- The part closes the top of a single-acting lift cylinder's barrel and holds the screwed gland that stops the piston.
- Datum: the barrel's upper end, z up. Barrel: steel, 90 mm outside, 78 mm bore, with a 0.5 mm chamfer inside its upper end.
- Gland: thread M86 × 1.5 from z = 31 to 49, flange seated at z = 53. Below the thread is an 82 mm nose down to z = 13, with an O-ring at z = 18 to 21.
- Piston: goes in from above with its seal fitted, 79.2 mm across when free. In work the seal stays at least 39 mm below the datum.
- Air above the piston must get in and out.
- End-stop load: 67 kN upward on the gland, at 140 bar.
- Room: a carriage passes 57 mm from the axis, and a hose 54 mm.
- 300 a year, indoors.

The barrel wall is only 6 mm, too thin to thread for an M86 gland, so a thicker ring goes on its end. It is turned from S355, which welds to the barrel.

A socket 7 mm deep and 90.2 mm wide centres it on the tube for an all-round seam. The outside is 98 mm, 5 mm clear of the hose. The pull reaches the seam through the socket's 3.9 mm wall: 67 kN on 1,153 mm² is 58 MPa. The seam itself is weaker: a fillet on that wall has a throat of 2.76 mm at most, and 67 kN on 780 mm² is 86 MPa. That is under half of the 205 MPa at which S355 yields in shear.

Inside, the 82 mm seat lets the piston seal drop through untouched. A 20° cone then squeezes it down to the 78 mm bore, so no edge cuts it. The gland's O-ring seals on the same seat.

The 3.3 mm breather is drilled just above the cone. The seal does not touch the wall there, so the hole cannot nick it. Oil pressure never reaches the collar, because the working seal stays below it.

The part in FreeCAD (millimetres):

```python
"""Collar of the free-lift cylinder. Here z runs up from the truck's floor, and the barrel's upper end is at z = 1597."""

import FreeCAD as App
import Part
from FreeCAD import Vector

AFT = Vector(-1, 0, 0)
FREE = dict(barrel=90, bore=78, collar=1650)
COLLAR_L = 60
COLLAR_SOCKET = 7
LEAD_IN = (2, 5.5)  # 20 degrees, for the seals


def turned(profile):
    """A profile of (radius, z), revolved about Z."""
    points = [Vector(u, 0, v) for u, v in profile]
    face = Part.Face(Part.makePolygon(points + points[:1]))
    return face.revolve(Vector(0, 0, 0), Vector(0, 0, 1), 360)


c = FREE

r, bore, top = c["barrel"] / 2, c["bore"] / 2, c["collar"]
low, seat, thread, cone = top - COLLAR_L, bore + LEAD_IN[0], bore + 4, top - 45
part = turned([(r + 0.1, low), (r + 4, low), (r + 4, top), (thread, top), (thread, top - 21), (thread + 0.3, top - 21), (thread + 0.3, top - 25), (seat + 0.5, top - 25), (seat, top - 26.5), (seat, cone), (bore, cone - LEAD_IN[1]),
               (bore, low + COLLAR_SOCKET), (r + 0.1, low + COLLAR_SOCKET)])
part = part.cut(Part.makeCylinder(3.3 / 2, r + 5 - seat, Vector(r + 4, 0, cone + 2.2), AFT))  # breather, above the cone, where the piston's seal doesn't touch

result = part
Part.show(result)
```
